- Needed: 300 a year, for the filter wheel of an X-ray spectrometer.
- Job: keeps four filter foils and a beam stop in their pockets while the wheel turns at up to 120°/s, in any position.
- Datum: the wheel's axis and its flat rear face, 72 mm in diameter.
- Pockets: on a 24 mm radius at 0°, 120°, 180°, 240° and 300°, all open to the rear face. The first holds a disc of 20 × 2 mm and 12 g, flush; the others hold foils of 16 × 0.5 mm, flush.
- The beam needs 13 mm clear at all six places, every 60°; the one at 60° stays empty.
- Threads for M3 in the wheel: 11 mm radius, at 30°, 150° and 270°.
- An M3 nut, 5.5 mm across flats, sits on the rear face at the centre and must be reached with a socket.
- Vacuum, 35 °C, scattered X-rays.

The load is almost nothing: the heaviest insert weighs 12 g, or 0.12 N. What matters is that every insert is overlapped and every beam place stays open. A flat disc does that, cut by laser in one step from 0.91 mm stainless 304, which needs no coating in the vacuum.

Six 13 mm holes repeat the beam places. They leave a lip 1.5 mm wide round each 16 mm foil and 3.5 mm round the 20 mm stop. The disc is 68 mm in diameter, because the stop's far edge lies at 24 + 10 = 34 mm from the axis; it is so covered to its rim and the clamp stays inside the wheel.

A 9 mm hole in the middle clears the nut, which is 6.4 mm over its corners. The clamp can therefore stay on while the wheel is taken off its shaft. Three 3.4 mm holes pass the M3 screws.

The model, in FreeCAD:

```python
"""Filter clamp, about the wheel's axis. The wheel's rear face lies at z = -59 and looks toward -z; the clamp lies on it, from z = -59 to -59.91."""

import math
import FreeCAD as App
import Part
from FreeCAD import Vector

UP = Vector(0, 0, 1)
DOWN = Vector(0, 0, -1)
CLEAR = {2.5: 2.9, 3: 3.4, 4: 4.5, 5: 5.5, 6: 6.6, 8: 9}  # ISO 273 clearance holes


def polar(radius, angle):
    return radius * math.cos(math.radians(angle)), radius * math.sin(math.radians(angle))


def ring(radius, angles, z):
    return [Vector(*polar(radius, a), z) for a in angles]


FOIL = 0.91
FILTER_PITCH = 24
FILTER_Z = -56
FILTER_THICK = 3
FILTER_HOLE = 13
FILTERS = ring(FILTER_PITCH, range(0, 360, 60), FILTER_Z - FILTER_THICK)  # beam stop, open, and four filters
FILTER_SCREWS = ring(11, [30, 150, 270], FILTER_Z - FILTER_THICK - FOIL)


def pegs(spots, way, d, length):
    """Cylinders that stand on the spots."""
    return [Part.makeCylinder(d / 2, length, p, way) for p in spots]


def drill(spots, way, d, depth):
    """Holes into the face that looks along way."""
    return pegs(spots, -way, d, depth)


back = FILTER_Z - FILTER_THICK
clamp = Part.makeCylinder(68 / 2, FOIL, Vector(0, 0, back), DOWN)
holes = drill(FILTERS, UP, FILTER_HOLE, FOIL)
holes += drill([Vector(0, 0, back)], UP, 9, FOIL)  # clears the shaft's nut
holes += drill(FILTER_SCREWS, DOWN, CLEAR[3], FOIL)

result = clamp.cut(holes)
Part.show(result)
```
